The user of a toy quadcopter changes its battery through a hatch in the underside, by hand and many times over; this part closes the hatch and carries the cell. Measure from the middle of the hatch's tail edge, on the hull's outer face (mm, forward and up). The hatch is 44.2 long and 23 wide, narrows over its last 9 toward the tail, and is cut in a floor 1 thick. A notch 10 wide runs 3 further forward from its front edge, with 9.5 of headroom. At the tail a sill 5 wide overhangs the opening by 1.2, just above the floor. The cell, 20 x 31.5 x 7.5 and 8.5 g, lies from 11 to 42.5 forward, and a fixed skirt round it ends 5.1 up. Behind the notch the skirt is open, 10 wide, with the same headroom. Over the cell a soft foam pad, 14 x 8 and 1.5 thick, is squeezed to 1 when the hatch is shut. Hard landings load the cell at ten times its weight; 100,000 are needed a year.

Opening by hand without a loose catch suggests one ABS moulding with its own spring. The cell presses down with only 0.0085 x 9.81 x 10 = 0.8 N. The foam pad, taken at 0.01 N/mm² when squeezed by a third, adds 14 x 8 x 0.01 = 1.1 N. For these 1.9 N a 1 mm plate with a rim 3.8 mm high is stiff enough. The rim ends 0.3 mm under the skirt. That is the overtravel that lets the latch click in.

At the tail, two tongues 3.4 mm wide reach 1.2 mm over the hull's floor. They leave 6.4 mm between them for the sill, which keeps that end from sinking in.

In front is a U-shaped spring, 9 mm wide, with legs about 1.2 mm thick. It stands 8.2 mm above the plate, since long legs bend easily. Its barb overlaps the floor by 0.7 mm. The barb dips as it swings back, so its underside rises 0.3 mm from a short flat land to the tip. A tab 0.8 mm below the hull takes a fingernail. Release is estimated at 4.5 N, to be tested.

CAD program (CadQuery, mm):

```python
"""Battery door. The middle of the hatch's tail edge, on the hull's outer face, is at (0, 24.2, 5); forward is -y, and up is +z."""

from math import radians, tan
import cadquery as cq

WALL = 1.0
FINE_SLOPE = tan(radians(0.6))  # draft of the latch spring's inner leg
SOLE_Z = 5
DOOR = [(11.3, -19.8), (11.3, 15), (7.2, 24)]
DOOR_CORNER_R = 1.5
RIM_T = 1.1
RIM_TOP = 9.8
TONGUE_X, TONGUE_W, TONGUE_L, TONGUE_T = 4.9, 3.4, 1.4, 1.25
LATCH_W, LATCH_T, LATCH_GAP, LATCH_LEAN, LATCH_TOP, BARB, LATCH_TAB = 9, 1.2, 1.9, 0.8, 14.2, 0.75, 0.8  # it frees at about 4.5 N
BARB_LAND, BARB_RELIEF = 0.25, 0.3  # the barb dips as it swings back, so its underside rises from a flat land to the tip
CELL_W = 20
FLOOR_Z = SOLE_Z + WALL
LATCH_Y = DOOR[0][1] - LATCH_GAP - LATCH_T


def both_sides(half):
    """A half outline with its mirror image across x = 0."""
    return [*half, *[(-x, y) for x, y in reversed(half) if x]]


def door_face(z, grow=0.0):
    return (
        cq.Workplane("XY", origin=(0, 0, z))
        .polyline(both_sides(DOOR))
        .close()
        .offset2D(-DOOR_CORNER_R)
        .offset2D(DOOR_CORNER_R + grow)
    )


def latch_slit():
    """The gap between the two legs of the door's latch spring. The outer leg leans in, and so swings clear of the hatch."""
    front, top = DOOR[0][1], LATCH_TOP - LATCH_T
    return (
        cq.Workplane("YZ")
        .polyline([
            (front - LATCH_GAP, SOLE_Z - 1),
            (front, SOLE_Z - 1),
            (front, FLOOR_Z),
            (front - (top - FLOOR_Z) * FINE_SLOPE, top),
            (front - LATCH_GAP + LATCH_LEAN * 0.85, top),
            (front - LATCH_GAP, FLOOR_Z),
        ])
        .close()
        .extrude(LATCH_W / 2 + 1, both=True)
        .edges("|X and >Z")
        .fillet(0.5)
    )


rear, root = DOOR[-1][1], DOOR[0][1] + LATCH_T
catch, grip = FLOOR_Z + 0.05, SOLE_Z - LATCH_TAB
tip = catch + BARB_RELIEF

rim_slope = (
    cq.Workplane("YZ")
    .polyline([
        (DOOR[1][1] + 1, RIM_TOP),
        (rear - WALL - 0.5, catch + TONGUE_T),
        (rear + 1, catch + TONGUE_T),
        (rear + 1, RIM_TOP),
    ])
    .close()
    .extrude(CELL_W, both=True)
)
rim_gap = cq.Workplane("XY", origin=(0, rear, FLOOR_Z)).box(
    2 * TONGUE_X - TONGUE_W, 4, RIM_TOP, centered=(True, True, False)
)
rim = (
    door_face(FLOOR_Z)
    .extrude(RIM_TOP - FLOOR_Z, taper=0.6)
    .cut(door_face(FLOOR_Z, -RIM_T).extrude(RIM_TOP - FLOOR_Z, taper=-0.6))
    .cut(rim_slope)
    .cut(rim_gap)
)

latch = (
    cq.Workplane("YZ")
    .polyline([
        (root, SOLE_Z),
        (root, FLOOR_Z),
        (root - (LATCH_TOP - FLOOR_Z) * FINE_SLOPE, LATCH_TOP),
        (LATCH_Y + LATCH_LEAN, LATCH_TOP),
        (LATCH_Y + 0.2, tip + 2.1),
        (LATCH_Y - BARB, tip + 0.5),
        (LATCH_Y - BARB, tip),
        (LATCH_Y - BARB_LAND, catch),
        (LATCH_Y, catch),
        (LATCH_Y, grip),
        (LATCH_Y + LATCH_T + 0.5, grip),
        (LATCH_Y + LATCH_T + 0.5, SOLE_Z),
    ])
    .close()
    .extrude(LATCH_W / 2, both=True)
    .edges("|X and >Z")
    .fillet(1.3)
)
latch_sides = (
    cq.Workplane("XY", origin=(0, LATCH_Y + 1, SOLE_Z - 1))
    .rect(LATCH_W, 10)
    .extrude(LATCH_TOP, taper=0.6)
)
tongue = (
    cq.Workplane("YZ")
    .polyline([
        (rear - 1.4, FLOOR_Z),
        (rear, FLOOR_Z),
        (rear, catch),
        (rear + 0.9, catch),
        (rear + TONGUE_L, catch + 0.3),
        (rear + TONGUE_L, catch + TONGUE_T),
        (rear - 1.3, catch + TONGUE_T),
    ])
    .close()
    .extrude(TONGUE_W / 2, both=True)
)
door = (
    latch.intersect(latch_sides)
    .cut(latch_slit())
    .union(door_face(SOLE_Z).extrude(WALL))
    .union(rim)
    .union(tongue.translate((-TONGUE_X, 0, 0)))
    .union(tongue.translate((TONGUE_X, 0, 0)))
)

result = door
```
